One hand must carry our bench vacuum pump by this part, which also covers the connections on top. Datum: the milled deck at the oil case joint, on the centre plane; x back, y left seen from the front, z up, in mm.

It fixes to two M6 threads at x 20, y ±23, on a deck that is 140 mm wide and ends at x 38. The 30 mm inlet flange stands at x 20, y 46, the ballast cap at y −46: 20.6 mm across, 24 mm above z 19. A fork, 31 × 38 mm and 5.3 mm high, holds each, and leaves radius 7.2 mm round the M6 threads. Mark the cap's open position, arrow straight back.

The inlet clamp starts at z 18 and comes within 15 mm of the centre plane. The case stands 8 mm above the deck and must come off forwards. The terminal box starts at x 62.

Full, the pump weighs 13.5 kg and balances at x 50. Allow 530 N, also warm. 2,000 a year.

The oil case has to come off forwards, so the handle may not stand on it. The grip therefore hangs from a single post, between x 35.5 and 54 with its ribs, and reaches forward over the case. About 30 mm is left for the fingers.

A pull above the joint acts 45 mm ahead of the post's middle and bends it with 530 × 0.045 = 24 N·m. Two ribs behind deepen the post from 12.5 to 18.5 mm, and an 8 mm radius blends it into the grip.

I mould it in polyamide 6 with 50% glass, the cover's 3 mm walls and the cored post in one piece. I estimate 85 to 90 MPa at 530 N. With 30% glass, conditioned material takes 100 MPa or more at room temperature, but only about 75 MPa warm, which misses the warm load by 13 to 20%. With 50% it takes about 100 MPa warm, so 10 to 15 MPa are to spare, and more at room temperature. Both need a pull test. The extra glass adds about 11 g and wears the mould faster. The hand also sits ahead of the balance point, so the pump hangs motor-low.

The screw holes take 5 mm steel sleeves, which carry the preload. A notch behind the ballast hole marks "open".

The model, in CadQuery:

```python
"""Handle, in PA6-GF50: 30% glass is too weak warm. The deck, the brief's z 0, is at z = 177 here; x and y are the same."""

from math import radians, tan
import cadquery as cq

HALF_W = 70
DECK = 177
PORT_X, PORT_Y, HANDLE_SCREW_Y = 20, 46, 23
FORK = (31, 38, 3)
COVER_EDGE, COVER_PEAK, COVER_REAR, HANDLE_WALL = 186, 192, 39.5, 3
GRIP_X, GRIP_TOP, GRIP_W, POST_X, POST, POST_BLEND = (-57, 48), (234, 239), 20, 35.5, (8, 22, 62.5), 8
POST_BACK, POST_RIB, POST_RIB_Y, POST_MID = 54, (3.2, 54), 3.4, 208.5  # two ribs behind the post, for four times the pump's weight
HANDLE_SLEEVE, WASHER = (6.4, 8, 5), (6.4, 12, 1.6)  # steel takes the preload of the screws
KF_D = 30
UP = (0, 0, 1)
NEAR = (0, -1, 0)


def slope(angle):
    return tan(radians(angle))


def mirrored(half):
    return [*half, *[(-u, v) for u, v in reversed(half) if u]]


def drawn(outline, radius=0):
    sketch = cq.Sketch().polygon([*outline, outline[0]])
    return sketch.vertices().fillet(radius) if radius else sketch


def prism(work, outline, length, draft=0, radius=0):
    """The outline drawn off the workplane; it narrows by the draft."""
    return work.placeSketch(drawn(outline, radius)).extrude(length, taper=draft)


def flared(work, w, h, length, draft, radius=0):
    """A rectangle drawn off the workplane; it widens by the draft."""
    grow = abs(length) * slope(draft)
    near = cq.Sketch().rect(w, h)
    far = cq.Sketch().rect(w + 2 * grow, h + 2 * grow)
    if radius:
        near = near.vertices().fillet(radius)
        far = far.vertices().fillet(radius + grow)
    return work.placeSketch(near, far.moved(cq.Location((0, 0, length)))).loft(ruled=True)


def oblong(w, h, u=0, v=0):
    return [(u - w / 2, v - h / 2), (u + w / 2, v - h / 2), (u + w / 2, v + h / 2), (u - w / 2, v + h / 2)]


def lofted(*sections, radius=0):
    """A ruled body through outlines (x, [(y, z), ...])."""
    sketches = [drawn(outline, radius).moved(cq.Location((0, 0, x))) for x, outline in sections]
    return cq.Workplane("YZ").placeSketch(*sketches).loft(ruled=True)


def pegs(spots, d, length, draft):
    """Round pegs that stand on the spots; they narrow by the draft."""
    peg = cq.Solid.makeCone(d / 2, d / 2 - length * slope(draft), length)
    return cq.Workplane("XY").pushPoints(spots).eachpoint(peg)


def cover_form(inset=0):
    """The hipped cover on the deck, or with an inset its hollow."""
    w, front = HALF_W - inset, inset
    plan = [(front, 0), (front + 0.8, -w), (COVER_REAR - inset, -w), (GRIP_X[1] - 0.5 - inset, 0), (COVER_REAR - inset, w), (front + 0.8, w)]
    cover = prism(cq.Workplane("XY", origin=(0, 0, DECK)), plan, COVER_PEAK - DECK + 1, 1)
    for s in (1, -1):
        for spot, lean in (((0, 0, COVER_PEAK), (0, s * slope(5.4))), ((0, s * (HALF_W - 6), COVER_EDGE), (0, s)),
                           ((0, 0, COVER_EDGE), (-slope(30), s * slope(0.8)))):
            roof = cq.Workplane(cq.Plane(origin=spot, normal=(*lean, 1))).workplane(offset=-inset)
            cover = cover.cut(roof.box(400, 400, 100, centered=(True, True, False)))
    if not inset:
        cover = cover.edges("|X").filter(lambda e: abs(e.Center().y) > PORT_Y and e.Center().z > DECK + 1).fillet(4)
    return cover


def handle_outside():
    """Cover, post and grip as the two mould halves form them, parted on y = 0."""
    def grip(x, height):
        top = GRIP_TOP[0] + (GRIP_TOP[1] - GRIP_TOP[0]) * (x - front) / (rear - front)
        return x, mirrored([(0, top - height - 0.5), (5, top - height + 0.5), (8.5, top - height + 5.5), (GRIP_W / 2, top - 0.8), (0, top)])

    front, rear = GRIP_X
    thick, width, height = POST
    post = (
        cq.Workplane("XZ", origin=(rear - thick / 2, 0, DECK))
        .placeSketch(cq.Sketch().rect(thick, 2 * height).vertices().fillet(3.2))
        .extrude(width / 2, both=True, taper=1)
        .edges().filter(lambda e: abs(e.Center().y) > 0.4 * width).fillet(2)
        .intersect(cq.Workplane("XY", origin=(0, 0, DECK)).box(200, 200, 100, centered=(True, True, False)))
    )
    web = cq.Workplane(cq.Plane(origin=(0, 0, DECK), xDir=NEAR, normal=UP))
    post = post.union(prism(web, mirrored([(3.5, POST_X - POST_BLEND + 0.5), (6, POST_X), (9, rear - 6)]), 50.5))
    for s in (1, -1):
        rib = oblong(*POST_RIB, s * POST_RIB_Y, POST_MID)
        post = post.union(prism(cq.Workplane("YZ", origin=(rear - 0.5, 0, 0)), rib, POST_BACK - rear + 0.5, 1))
    post = post.union(prism(cq.Workplane("YZ", origin=(rear - 1, 0, 0)), oblong(3.4, 3.2, 0, DECK + 1.6), POST_BACK - rear + 1))  # the gate's tab
    for s in (1, -1):  # the hand's room, with round corners at the post
        post = post.cut(flared(cq.Workplane("XZ", origin=(0, 0, DECK + 30.6)), 2 * POST_X, 32.2, s * width / 2, 2, POST_BLEND))

    handle = lofted(grip(front - 1, 18), grip(front + 5, 18), grip(front + 10, 15), grip(rear - thick / 2, 14.5), radius=2.5)
    handle = handle.intersect(
        cq.Workplane("XZ", origin=(0, 0, DECK)).rect(-2 * front, 3 * height).extrude(GRIP_W, both=True, taper=1)
    )
    slot = [(front + 3, 223.5), (rear - 9, 228.3), (rear - 9, 234.3), (front + 3, 229.5)]
    for s in (1, -1):
        handle = handle.cut(prism(cq.Workplane("XZ", origin=(0, -s * 11, 0)), slot, -s * 9.2, 2, 1.5))
    return handle.union(post).union(cover_form())


def handle_under():
    """What the lower slide forms: the cover's hollow, and the holes"""
    ports = [(PORT_X, s * PORT_Y, DECK) for s in (1, -1)]
    screws = [(PORT_X, s * HANDLE_SCREW_Y, DECK) for s in (1, -1)]
    room = (
        cover_form(HANDLE_WALL)
        .cut(pegs(screws, 13, 16, -3))
        .cut(pegs([(x, y, z + FORK[2] + 0.6) for x, y, z in screws], 18, 12, -3))
    )
    for w, h, x, y in ((60, 3.5, PORT_X, -5.5), (60, 3.5, PORT_X, 5.5), (3, 2 * HANDLE_SCREW_Y, PORT_X, 0), (20, 12, POST_X + 13, 0)):
        room = room.cut(flared(cq.Workplane("XY", origin=(x, y, DECK)), w, h, 16, 0.7))
    for port, d in zip(ports, (KF_D + 1, 23)):
        room = room.union(pegs([port], d, 16, 1))
    room = room.union(pegs([(PORT_X + 12, -PORT_Y, DECK)], 3, 16, 1))  # the ballast is open when the cap's arrow points at this notch
    room = room.union(pegs(screws, HANDLE_SLEEVE[1] + 0.3, HANDLE_SLEEVE[2], 1))
    return room.union(pegs([(GRIP_X[0] + 4.5, 0, DECK)], 5.5, 44.5, 1))  # the grip's nose


def handle_counterbores():
    return pegs([(PORT_X, s * HANDLE_SCREW_Y, DECK + HANDLE_SLEEVE[2]) for s in (1, -1)], WASHER[1] + 0.4, 12, -1)


def handle_back():
    """The post is cored from behind"""
    z = POST_MID
    room = cq.Workplane("YZ")
    for outline, depth in ((oblong(3.4, 55, 0, z), 8), (oblong(3.4, 4.5, 0, z + 16), 12.5), (oblong(3.4, 9.5, 0, z - 22), 10.5),
                           (oblong(2.8, 55, 6.5, z), 4.5), (oblong(2.8, 55, -6.5, z), 4.5)):
        core = prism(cq.Workplane("YZ", origin=(GRIP_X[1], 0, 0)), outline, -depth, 1, 1)
        room = room.union(core) if room.objects else core
    return room


result = handle_outside().cut(handle_under()).cut(handle_counterbores()).cut(handle_back())
```
